- Joins the sides of a rover's swinging wheel arm and holds its hinge bearings.
- Datum: the middle of the arm.
- Frame plates stand on both sides, with inner faces at ±60. The arm must turn freely between them.
- A flanged plastic bush goes into each end: 23 mm outside, 15 long, flange 1.5 thick, on a 20 mm pin.
- The arm's two 4 mm steel side plates are welded on, centred at ±40 or ±56 depending on the arm. Their holes are 32.3 mm.
- Load: up to 7 kN across the pin for an instant, when the front wheels hit a step.
- Mud and water outside.
- Four per rover, 80 a year.

The frame leaves 120 mm. Two flanges take 3 mm and I want 0.5 mm of play at each end, so the boss is 116 mm long. It is one tube right across, which keeps both bushes in line.

I turn it from thick-walled S235 tube, 32 mm outside, to spare the drilling of solid bar and to weld well to the plates. The wall is 4.5 mm. On the narrower arm each half of the load acts about 10.5 mm from its bush: 3.5 kN × 10.5 mm = 37 N m, or 16 MPa in the tube.

Welding pulls the bore out of true, so the 23 mm bore is reamed afterwards and masked when the arm is painted. A 0.5 mm lead-in at each edge starts the bushes straight.

The part in build123d (millimetres):

```python
"""Hinge boss."""

from math import acos, atan2, cos, degrees, dist, radians, sin
from build123d import *

LEAD_IN = 0.5
FRAME_HALF = 60
BUSH_D = 23
BUSH_FLANGE = 1.5
END_PLAY = 0.5
BOSS_D = 32
BOSS_HALF = FRAME_HALF - BUSH_FLANGE - END_PLAY


def polar(radius, angle, centre=(0, 0)):
    return centre[0] + radius * cos(radians(angle)), centre[1] + radius * sin(radians(angle))


def seen_from(origin, point):
    return point[0] - origin[0], point[1] - origin[1]


def heading(vector):
    return degrees(atan2(vector[1], vector[0]))


def normals(circles):
    """For each circle (x, y, r), the outward normal of the tangent that leads anticlockwise to the next."""
    return [heading(seen_from(a, b)) - degrees(acos(round((a[2] - b[2]) / dist(a[:2], b[:2]), 12))) for a, b in zip(circles, circles[1:] + circles[:1])]


def wrapped(circles):
    """The outline that wraps circles (x, y, r) anticlockwise; r is 0 at a sharp corner and negative in a hollow."""
    leaving = normals(circles)
    with BuildSketch() as sketch:
        with BuildLine():
            for k, (x, y, r) in enumerate(circles):
                arriving, following = leaving[k - 1], circles[(k + 1) % len(circles)]
                turn = (leaving[k] - arriving) % 360 if r > 0 else -((arriving - leaving[k]) % 360)
                if r:
                    ThreePointArc(*(polar(r, arriving + turn * part, (x, y)) for part in (0, 0.5, 1)))
                start, end = polar(r, leaving[k], (x, y)), polar(following[2], leaving[k], following)
                if dist(start, end) > 1e-5:
                    Line(start, end)
        make_face()
    return sketch.sketch


def rounded(corners):
    """A polygon of corners (x, y) or (x, y, radius)."""
    if sum(a[0] * b[1] - a[1] * b[0] for a, b in zip(corners, corners[1:] + corners[:1])) < 0:
        corners = corners[::-1]
    circles = []
    for before, here, after in zip(corners[-1:] + corners[:-1], corners, corners[1:] + corners[:1]):
        arriving = heading(seen_from(before, here))
        turn = (heading(seen_from(here, after)) - arriving + 180) % 360 - 180
        r = (here[2] if len(here) > 2 else 0) * (1 if turn > 0 else -1)
        circles.append((*polar(r / cos(radians(turn / 2)), arriving + turn / 2 + 90, here), r))
    return wrapped(circles)


def both_sides(half):
    """Corners of a shape that is symmetric about the x axis."""
    return half + [(p[0], -p[1], *p[2:]) for p in half[::-1]]


def half_section(points):
    """(radius, z) or (radius, z, fillet) points, to be revolved about z."""
    return Plane.XZ * rounded(points)


outside = BOSS_D
bore = BUSH_D
length = 2 * BOSS_HALF
lead = LEAD_IN

r, b, h = outside / 2, bore / 2, length / 2
with BuildPart() as part:
    revolve(half_section(both_sides([(b, h - lead), (b + lead, h), (r - lead, h), (r, h - lead)])), Axis.Z)

result = part.part
```
